We need the piece that presses a saw blade onto its swinging spindle. It is pulled down from below by a hand knob, and for washing it must lift right out.

Measure down from the spindle's blade face. The blade is 1.0 or 1.2 mm thick and lies on a 22 mm round face; drive lugs stand 0.95 mm high through it. The spindle's bore is 5.2 mm. From 39.7 to 42.8 mm down, the bore is D-shaped, with its flat 2.0 mm from the axis and its two corners rounded to 1.3 mm. The knob's M5 thread lies from 43.9 to 50.2 mm down.

The pull is 650 N, and tightening the knob twists with about 0.6 N m. To change a blade, the piece rises 2 mm and must still not turn. Blood, detergent and steam at 134 °C reach all of it, and gloves touch the top. 2,000 a year.

The cap and its draw rod are one turned piece, so there is no joint to trap blood. The material is 420 stainless, hardened to about 48 HRC, passivated and polished.

The disc is 22 mm across, to match the face under the blade, and 4 mm thick with a 0.7 mm crown. Its rim is rounded to 1.2 mm for gloves. The lugs end below the top of even the thin blade, so the flat underside bears on the blade alone.

The 5 mm rod is long enough to fill the knob's thread. One milled flat, 1.9 mm from the axis, slides in the D-shaped hole and takes the knob's twist. It starts about 1 mm above that hole and runs to the rod's end, so it stays engaged through the 2 mm lift. Left sharp, the flat's two long edges would foul the hole's rounded corners by 0.01 mm with the rod on centre. They therefore have a 0.2 mm chamfer, which leaves 0.04 mm clear.

The flat also cuts the M5 thread and leaves about 12.6 mm2 of section at its root. The pull gives 650 / 12.6 = 52 MPa.

The part in CadQuery (millimetres):

```python
"""Clamp cap, as it sits on a 1.2 mm blade.

z runs up the spindle's axis; the spindle's blade face lies at z = TABLE_W, not at 0.
"""

import cadquery as cq

BLADE_T = 1.2
CLAMP_D = 22
TABLE_W = 19.2
CAP_H = 4
CAP_CROWN = 0.7
CAP_W = TABLE_W + BLADE_T
ROD_D = 5
ROD_END = -31
ROD_FLAT = 1.9
ROD_FLAT_W = -19.5
FLAT_CHAMFER = 0.2  # clears the rounded corners of the spindle's D-shaped hole
CAP_TOP = CAP_W + CAP_H + CAP_CROWN
CAP_SHAPE = [
    (0, ROD_END),
    (ROD_D / 2, ROD_END),
    (ROD_D / 2, CAP_W),
    (CLAMP_D / 2, CAP_W),
    (CLAMP_D / 2, CAP_W + CAP_H),
    (4, CAP_TOP),
    (0, CAP_TOP),
]


def corner(x, z):
    """Select the corner of the half section at (x, z)."""
    return cq.selectors.NearestToPointSelector((x, z, 0))


# The half section between the turned outline and the z axis
section = (
    cq.Sketch()
    .polygon([*CAP_SHAPE, CAP_SHAPE[0]])
    .reset()
    .vertices(corner(ROD_D / 2, ROD_END))
    .chamfer(0.6)
    .reset()
    .vertices(corner(CLAMP_D / 2, CAP_W))
    .chamfer(0.3)
    .reset()
    .vertices(corner(CLAMP_D / 2, CAP_W + CAP_H))
    .fillet(1.2)
    .reset()
    .vertices(corner(4, CAP_TOP))
    .fillet(20)
    .reset()
)

cap = cq.Workplane("XZ").placeSketch(section).revolve(360, (0, 0, 0), (0, 1, 0))

# The cutter for the flat: its sloping sides chamfer the flat's two long edges
edge_y = (ROD_D**2 / 4 - ROD_FLAT**2) ** 0.5  # where a sharp edge would lie
slope = edge_y / (ROD_D / 2 + ROD_FLAT)  # halfway between the flat and the round
flat_y = edge_y - FLAT_CHAMFER
side = [
    (ROD_FLAT + 2, ROD_D / 2),
    (ROD_FLAT - slope * (ROD_D / 2 - flat_y), ROD_D / 2),
    (ROD_FLAT, flat_y),
]
rod_flat = (
    cq.Workplane("XY", origin=(0, 0, ROD_END))
    .polyline([*side, *[(x, -y) for x, y in side[::-1]]])
    .close()
    .extrude(ROD_FLAT_W - ROD_END)
)

result = cap.cut(rod_flat)
```
